On a welding carriage, this piece joins an upright post to the level arm that carries the gun. The arm swings round the post and slides through the piece. Datum: the post's axis and the shoulder at its foot.

- **Post:** 36 mm, 67 mm high above a 44 mm shoulder. A 4 mm pin stands out of it to 20.5 mm radius, 2.5 mm up, and points the way the arm's gun end does when the arm is square to the carriage's travel. It must end the swing after 150 degrees: 15 clockwise and 135 anticlockwise from there, seen from above.
- **Arm:** 30 mm, 50 mm beside the post and 21 mm up. Its teeth face the post, 40 degrees above level.
- **Pinion:** 14.6 mm, 20.3 mm from the arm's axis, level with the post. Its bush screws in by M16 × 1, seated 22 mm from the teeth's middle.
- **Key:** 20 × 6 × 5 mm, on a floor 13 mm from the arm's axis, opposite the post and 30 mm behind it. An M8 wing screw presses it.
- **Swing lock:** M6 × 35 bolt with a 52 mm hand lever.

The gun and its hoses bring 7.3 N m about the post and 6.5 N m about the arm. 200 a year.

Two crossed bores, a pinion boss, a screw pad and clamp lugs would waste most of a solid block. So this is an A356 sand casting; only the bores and working faces are cut.

The post's sleeve is 54 mm high with a 5 mm wall. A 2 mm slit opposite the arm lets the bolt close it. Holding 7.3 N m at friction 0.15 takes about 7300 / (2 × 0.15 × 18) = 1.35 kN, or some 31 N on the lever. The lugs are 26 mm across, which leaves the bolt about 8 mm of thread in the lever.

The arm's sleeve is 82 mm long, against the gun's overhang. Its wall is 6 mm in the middle and thins by the 1.5 degrees of draft. The keyway is broached right through. A pad over it, reaching 30.7 mm from the arm's axis, gives the wing screw its thread.

A curved recess in the lower face, 5 mm wide and deep, takes the post's pin. The stop is hidden there from spatter.

The model, in CadQuery:

```python
"""Cross sleeve."""

from math import cos, radians, sin, tan
import cadquery as cq

X, Y, Z = cq.Vector(1, 0, 0), cq.Vector(0, 1, 0), cq.Vector(0, 0, 1)
PITCH = {2: 0.4, 2.5: 0.45, 3: 0.5, 4: 0.7, 5: 0.8, 6: 1, 8: 1.25, 10: 1, 16: 1}  # M10 and M16 are fine
CLEAR = {2.5: 2.9, 3: 3.4, 4: 4.5, 5: 5.5, 6: 6.6, 8: 9}
DRILL_POINT = 140
LEAD_IN = 0.4
DRAFT = 1.5

SLIDE_X = 67
SCREW_Z = 163
BLOCK_H = 40
COLUMN_Z = SCREW_Z + BLOCK_H / 2
FOOT_H = 44
POST_D = 36
COLUMN_BORE = 25
SWING_RANGE, SWING_PIN_D, SWING_PIN_L, SWING_SLOT_W = (-15, 135), 4, 8, 5
SWING_SLOT_R = COLUMN_BORE / 2 + SWING_PIN_L - SWING_PIN_D / 2
ARM_D = 30
ARM_X = 117
ARM_Z = 248
RACK_SLANT = 40
PINION_MODULE, PINION_COUNT, PINION_SHIFT = 1, 12, 0.3
PINION_OFF = PINION_MODULE * (PINION_COUNT / 2 + PINION_SHIFT)  # from a rack's pitch line
ARM_PITCH_R = ARM_D / 2 - PINION_MODULE
ARM_KEY_H = 5
KEYWAY_W = 6
KEYWAY_FLOOR = 13
SLEEVE_KEYWAY_TO = KEYWAY_FLOOR + ARM_KEY_H + 0.3
SLEEVE_R, PAD_R, BOSS_R, BOSS_TOP, BOSS_END, PINION_ROOM = 21, 30, 12.5, 22, -15, 8
KNOB_AXIS = cq.Vector(sin(radians(RACK_SLANT)), 0, cos(radians(RACK_SLANT)))
RACK_FACE = cq.Vector(-cos(radians(RACK_SLANT)), 0, sin(radians(RACK_SLANT)))
ARM_PINION_AT = RACK_FACE * (ARM_PITCH_R + PINION_OFF)
CROSS_HALF, CROSS_R, CROSS_H, LUG_HALF, LUG_R, SLIT_W = 41, 23, 54, 13, 9.5, 2
CROSS_ARM = cq.Vector(ARM_X - SLIDE_X, 0, ARM_Z - COLUMN_Z - FOOT_H)
CROSS_LUG, CROSS_WING_Y = (-28.5, 26), -30

# The pinion's axis is the local y of this plane
PINION_PLANE = cq.Plane(origin=CROSS_ARM + ARM_PINION_AT, xDir=Y, normal=Y.cross(KNOB_AXIS))


def turned(plane, points):
    """A profile turned about the local y axis of its plane."""
    return cq.Workplane(plane).polyline(points).close().revolve(360, (0, 0), (0, 1))


def parted(x0, x1, z0, z1, r, half, edge):
    """A rounded oblong of (x, z), drawn to both sides of a parting at y = 0 with a casting's draft."""
    middle = ((x0 + x1) / 2, 0, (z0 + z1) / 2)
    halves = [
        cq.Workplane(cq.Plane(origin=middle, xDir=X, normal=Y * way))
        .rect(x1 - x0 - 2 * r, z1 - z0 - 2 * r)
        .offset2D(r)
        .extrude(half, taper=DRAFT)
        .faces(end)
        .edges()
        .fillet(edge)
        for way, end in ((1, ">Y"), (-1, "<Y"))
    ]
    return halves[0].union(halves[1])


def blend(body, r):
    """Rounds the hollow corners of the casting."""
    solid = body.solids().val()

    def hollow(edge):
        faces = edge.ancestors(solid, "Face").Faces()
        if len(faces) != 2:
            return False
        middle = edge.positionAt(0.5)
        a, b = (face.normalAt(middle) for face in faces)
        return a.dot(b) < 0.95 and solid.isInside(middle + (a - b).normalized() * 0.05)

    return body.edges().filter(hollow).fillet(r)


def sleeve_round(half, r):
    """The drafted round of the sleeve along Y, its ends rounded by r."""
    slope = radians(DRAFT)
    end = SLEEVE_R - half * tan(slope)
    turn = radians(45 + DRAFT / 2)
    x, y = end - r / tan(turn), half - r  # centre of the rounding
    flank = (x + r * cos(slope), y + r * sin(slope))
    middle = (x + r * cos(turn), y + r * sin(turn))
    return (
        cq.Workplane("XZ")
        .moveTo(0, -half)
        .lineTo(x, -half)
        .threePointArc((middle[0], -middle[1]), (flank[0], -flank[1]))
        .lineTo(SLEEVE_R, 0)
        .lineTo(*flank)
        .threePointArc(middle, (x, half))
        .lineTo(0, half)
        .close()
        .revolve(360, (0, 0), (0, 1))
        .rotate((0, 0, 0), (1, 0, 0), -90)
    )


def arm_sleeve(half):
    """The sleeve round the arm, with the pad for the wing screw and the boss for the pinion."""
    sleeve = sleeve_round(half, 2).translate(CROSS_ARM)
    pad = parted(CROSS_ARM.x + 10, CROSS_ARM.x + PAD_R + 0.7, CROSS_ARM.z - 8, CROSS_ARM.z + 8, 4, half - 3, 1.5)
    boss = (
        cq.Workplane(PINION_PLANE)
        .moveTo(0, BOSS_END)
        .lineTo(1, BOSS_END)
        .tangentArcPoint((BOSS_R, BOSS_END + BOSS_R - 1), relative=False)
        .lineTo(BOSS_R, BOSS_TOP)
        .lineTo(0, BOSS_TOP)
        .close()
        .revolve(360, (0, 0), (0, 1))
    )
    return sleeve.union(pad).union(boss)


def cross_sleeve_casting():
    x, z = CROSS_LUG
    barrel = cq.Workplane("XY").circle(CROSS_R).extrude(CROSS_H).rotate((0, 0, 0), (0, 0, 1), 60)
    body = (
        barrel
        .union(arm_sleeve(CROSS_HALF))
        .union(parted(10, CROSS_ARM.x - 5, CROSS_ARM.z - 17, CROSS_ARM.z + 17, 4, 13, 3))
        .union(parted(x - LUG_R, -10, z - LUG_R, z + LUG_R, LUG_R - 0.5, LUG_HALF, 1))
    )
    return blend(body, 1.5)


def swing_slot():
    """The recess in which the column's pin ends the swing."""
    start, end = 90 - SWING_RANGE[1] - 0.3, 90 - SWING_RANGE[0] + 0.3
    inner, outer = SWING_SLOT_R - SWING_SLOT_W / 2, SWING_SLOT_R + SWING_SLOT_W / 2

    def polar(r, angle):
        return r * cos(radians(angle)), r * sin(radians(angle))

    return (
        cq.Workplane("XY")
        .moveTo(*polar(inner, start))
        .threePointArc(polar(inner, (start + end) / 2), polar(inner, end))
        .tangentArcPoint(polar(outer, end), relative=False)
        .threePointArc(polar(outer, (start + end) / 2), polar(outer, start))
        .tangentArcPoint(polar(inner, start), relative=False)
        .close()
        .extrude(SWING_SLOT_W)
    )


def seat(plane, d, y0, y1):
    """A through bore along the local y of its plane, with a lead-in at y1."""
    r = d / 2
    return turned(plane, [(0, y0 - 1), (r, y0 - 1), (r, y1 - LEAD_IN), (r + LEAD_IN + 1, y1 + 1), (0, y1 + 1)])


post_bore = seat(cq.Plane.named("XZ"), POST_D, 0, CROSS_H)
arm_bore = seat(cq.Plane(origin=CROSS_ARM, xDir=X, normal=Z), ARM_D, -CROSS_HALF, CROSS_HALF)

# The room for a hand pinion, and the thread for its bush
core_r = (16 - PITCH[16]) / 2
pinion_bore = turned(PINION_PLANE, [
    (0, -PINION_ROOM - core_r / tan(radians(DRILL_POINT / 2))),
    (core_r, -PINION_ROOM),
    (core_r, BOSS_TOP - 15),
    (8, BOSS_TOP - 15),
    (8, BOSS_TOP + 1),
    (0, BOSS_TOP + 1),
])

wing_bore = cq.Workplane("YZ", origin=(CROSS_ARM.x, CROSS_WING_Y, CROSS_ARM.z)).circle(8 / 2).extrude(PAD_R + 1)

# The clamp bolt passes free through both lugs
lug_bore = (
    cq.Workplane("XZ", origin=(CROSS_LUG[0], LUG_HALF + 1, CROSS_LUG[1]))
    .circle(CLEAR[6] / 2)
    .extrude(2 * LUG_HALF + 2)
)

sleeve_keyway = (
    cq.Workplane("XY")
    .box(SLEEVE_KEYWAY_TO, 2 * CROSS_HALF + 2, KEYWAY_W, centered=(False, True, True))
    .translate(CROSS_ARM)
)
slit = cq.Workplane("XY").box(50, SLIT_W, CROSS_H + 2, centered=(False, True, False)).translate((-50, 0, -1))

result = (
    cross_sleeve_casting()
    .cut(swing_slot())
    .cut(post_bore)
    .cut(arm_bore)
    .cut(pinion_bore)
    .cut(wing_bore)
    .cut(lug_bore)
    .cut(sleeve_keyway)
    .cut(slit)
)
```
